The hollow door of a vacuum oven needs a rear cover between its frame and the hot, floating glass pane.

Depths are from the inside of the front sheet, other places from the window's middle.
- Frame: clear space 845 mm wide and 837 mm high. Two crossbars offer a seat at depth 25 mm, with M4 threads 355 and 390 mm to each side, 350 mm above and below.
- A plastic shield, 596 mm square, is taped to the front sheet. Its rear face is at depth 6 mm. Back it up, in case the tape lets go.
- The view through the front sheet, 536 mm square, stays free.
- Four posts stand 220 mm to each side, 350 mm above and below. Washers 30 mm across ride on them and come forward to depth 22.5 mm.
- The pane, 680 mm wide and 800 mm high, comes forward to depth 27.5 mm and must not touch.
- The chamber behind the pane runs at up to 200 °C.
- One per oven, 300 ovens a year.

This cover carries almost nothing, but it has only 2.5 mm of depth between its seat and the moving pane. I use 0.8 mm 304 sheet, which leaves 1.7 mm. Bare stainless also needs no paint beside hot glass.

- **Outline.** 832 mm square, so it drops in with 6.5 mm to spare at each side and 2.5 mm at top and bottom.
- **Window flanges.** The opening is 570 mm square, outside the free view. Four flanges fold forward 19.8 mm and end on the shield's rear face, 12 mm in from its edge. They line the window and hold the shield if its tape fails. Each is 530 mm long and stops 20 mm short of the corners, which need no weld.
- **Post holes, 36 mm.** When the pane moves forward, the 30 mm washers pass through the liner's plane. The holes give them 3 mm all round.

It is laser cut and folded, and eight 4.5 mm holes take its screws. Their M4 button heads stand 2.2 mm high, more than the 1.7 mm left, but they sit 11 mm outside the pane's side edges.

The model, in OpenSCAD:

```openscad
// Door liner. Closes the door from behind; four flanges line the window and back the shield
// z = 0 is the liner's rear face, at depth 25.8 mm; z points forward, toward the front sheet

$fn = 96;

BOTH = [-1, 1];
CLEAR_4 = 4.5;
BEAM_H = 25;
LINER = 832;
LINER_T = 0.8;
LINER_WINDOW = 570;
LINER_FLANGE_L = 530;
LINER_HOLE = 36;
SHIELD_T = 4;
TAPE_T = 2;
MOUNT_X = 220;
MOUNT_Z = 350;
BOSS_XS = [355, 390];

edge = LINER_WINDOW / 2 + 2 * LINER_T;
eps = 0.01;

// Cylinder along z.
module rod(d, z0, z1) {
    translate([0, 0, z0]) cylinder(d = d, h = z1 - z0);
}

// Rectangle with round corners, from z0 to z1.
module slab(length, width, radius, z0, z1) {
    translate([0, 0, z0])
        linear_extrude(z1 - z0)
            offset(r = radius)
                square([length - 2 * radius, width - 2 * radius], center = true);
}

// The section of a folded sheet: x points outward, y up; the inside radius is t.
module folded(height, t) {
    steps = $fn / 4;
    polygon(concat(
        [[-t, 0]],
        [for (i = [0:steps]) let (a = -90 + 90 * i / steps) [2 * t * cos(a), 2 * t + 2 * t * sin(a)]],
        [[2 * t, height], [t, height]],
        [for (i = [0:steps]) let (a = -90 * i / steps) [t * cos(a), 2 * t + t * sin(a)]],
        [[-t, t]]
    ));
}

// Folds up a flange from the flat's edge at x = 0; its outer face lies 2 t further out.
module flange(length, height, t) {
    rotate([90, 0, 0])
        linear_extrude(length, center = true)
            folded(height, t);
}

difference() {
    union() {
        difference() {
            slab(LINER, LINER, 3, 0, LINER_T);
            translate([-edge, -edge, -eps])
                cube([2 * edge, 2 * edge, LINER_T + 2 * eps]);
        }
        for (a = [0:90:270])
            rotate(a)
                translate([-edge, 0, 0])
                    flange(LINER_FLANGE_L, BEAM_H + LINER_T - SHIELD_T - TAPE_T, LINER_T);
    }
    for (s = BOTH, t = BOTH) {
        translate([s * MOUNT_X, t * MOUNT_Z, 0])
            rod(LINER_HOLE, -eps, LINER_T + eps);
        // A hole under the head of each screw
        for (x = BOSS_XS)
            translate([s * x, t * MOUNT_Z, 0])
                rod(CLEAR_4, -eps, LINER_T + eps);
    }
}
```
